This part passes a servo's output torque to the customer's bracket. Depths run from the bracket's contact face toward the case.

- Bracket: eight M3 screws on a 21 mm circle.
- Shaft: 15-tooth spline, 7.6 mm over the tips and 6.3 mm at the roots, with round-bottomed grooves 1 mm wide. It starts at 0.2 mm and ends at 4.5 mm. An M3 screw with an 11 mm washer enters its end.
- Front bearing: its inner ring, 8 mm bore and 10.7 mm outside, faces us at 4.8 mm and must be clamped. The outer ring and shield must not be touched.
- Case: front face at 4.2 mm, with a 14.2 mm opening round the shaft.

Stall torque is 8.3 N m in either direction, and the joint must not rock. Customers remove this part now and then. We need 1,500 a year.

At stall each bracket screw sees 8.3 N m / 10.5 mm / 8 = 99 N, which 6061-T6 threads carry in a light part. The horn is turned on both sides, drilled, tapped and broached for the spline.

The disc is 26 mm across, which leaves 1 mm outside the M3 holes. At 2.5 mm thick it gives five turns of thread and stays 1.7 mm clear of the case.

An 11 mm hub reaches 2.3 mm further, to the bearing at 4.8 mm. Its 0.5 mm chamfer brings the end face down to 10 mm, so it presses on the inner ring only. Since the shaft ends 0.2 mm below the outer face, the washer pulls on the horn and clamps the ring.

The horn's spline teeth are 0.01 mm wider than the shaft's grooves. The centre screw draws them together, so the joint cannot rock. A cone 8.3 mm wide at the mouth leads the shaft in. About 3.3 mm of full tooth remains, with a mean flank pressure of about 75 MPa.

CAD program (FreeCAD, mm):

```python
"""Horn."""

import FreeCAD as App
import Part
from FreeCAD import Vector
import math

LEAD_IN = 0.3
THREAD_MOUTH = 0.1
SLIP = 0.02
DISC_D = 26
DISC_T = 2.5
DISC_BREAK = 0.3
DISC_PCD, DISC_HOLES, DISC_THREAD = 21, 8, 3
HORN_HUB_D, HORN_HUB_H, HORN_HUB_BREAK, HORN_MOUTH_D = 11, 2.3, 0.5, 8.3  # the hub clamps the front bearing's inner ring
SPLINE_D, SPLINE_TEETH, SPLINE_ROOT_D = 7.6, 15, 6.3
SPLINE_GROOVE = 1  # round-bottomed grooves, since a hob has no room to run out
SPLINE_PRESS = 0.01  # on the flanks: its screw draws the horn on, and it cannot rock

Z_AXIS = Vector(0, 0, 1)


def half_section(*points):
    """A profile of (radius, z) points, to revolve about Z."""
    corners = [Vector(r, 0, z) for r, z in points]
    return Part.Face(Part.makePolygon(corners + corners[:1]))


def output_spline(tip_play=0, flank_press=0):
    tip = (SPLINE_D + tip_play) / 2
    half = (SPLINE_GROOVE + flank_press) / 2
    centre = SPLINE_ROOT_D / 2 + SPLINE_GROOVE / 2  # of the groove's round bottom
    flank_end = math.sqrt(tip**2 - half**2)
    pitch = 360 / SPLINE_TEETH
    edges = []
    for i in range(SPLINE_TEETH):
        turn = App.Rotation(Z_AXIS, i * pitch)
        following = App.Rotation(Z_AXIS, (i + 1) % SPLINE_TEETH * pitch)
        middle = App.Rotation(Z_AXIS, (i + 0.5) * pitch)
        start = turn.multVec(Vector(flank_end, -half, 0))
        low = turn.multVec(Vector(centre, -half, 0))
        bottom = turn.multVec(Vector(centre - half, 0, 0))
        high = turn.multVec(Vector(centre, half, 0))
        end = turn.multVec(Vector(flank_end, half, 0))
        edges += [
            Part.LineSegment(start, low).toShape(),
            Part.Arc(low, bottom, high).toShape(),
            Part.LineSegment(high, end).toShape(),
            Part.Arc(
                end,
                middle.multVec(Vector(tip, 0, 0)),
                following.multVec(Vector(flank_end, -half, 0)),
            ).toShape(),
        ]
    return Part.Face(Part.Wire(edges))


def horn_spline():
    return output_spline(SLIP, SPLINE_PRESS)


def seat(d, deep, mouth=LEAD_IN):
    """Cutter for a bore with a lead-in that runs down from z = 0."""
    section = half_section((0, 0), (d / 2 + mouth, 0), (d / 2, -mouth), (d / 2, -deep), (0, -deep))
    return section.revolve(Vector(0, 0, 0), Z_AXIS, 360)


bottom_z = -DISC_T - HORN_HUB_H

horn = half_section(
    (0, 0),
    (DISC_D / 2 - DISC_BREAK, 0),
    (DISC_D / 2, -DISC_BREAK),
    (DISC_D / 2, -DISC_T + DISC_BREAK),
    (DISC_D / 2 - DISC_BREAK, -DISC_T),
    (HORN_HUB_D / 2, -DISC_T),
    (HORN_HUB_D / 2, bottom_z + HORN_HUB_BREAK),
    (HORN_HUB_D / 2 - HORN_HUB_BREAK, bottom_z),
    (0, bottom_z),
).revolve(Vector(0, 0, 0), Z_AXIS, 360)

hole = seat(DISC_THREAD, DISC_T, THREAD_MOUTH).translated(Vector(DISC_PCD / 2, 0, 0))
for i in range(DISC_HOLES):
    horn = horn.cut(hole.rotated(Vector(0, 0, 0), Z_AXIS, i * 360 / DISC_HOLES))

horn = horn.cut(horn_spline().extrude(Vector(0, 0, bottom_z)))
horn = horn.cut(Part.makeCone(HORN_MOUTH_D / 2, 0, HORN_MOUTH_D / 2, Vector(0, 0, bottom_z)))

result = horn
Part.show(result)
```
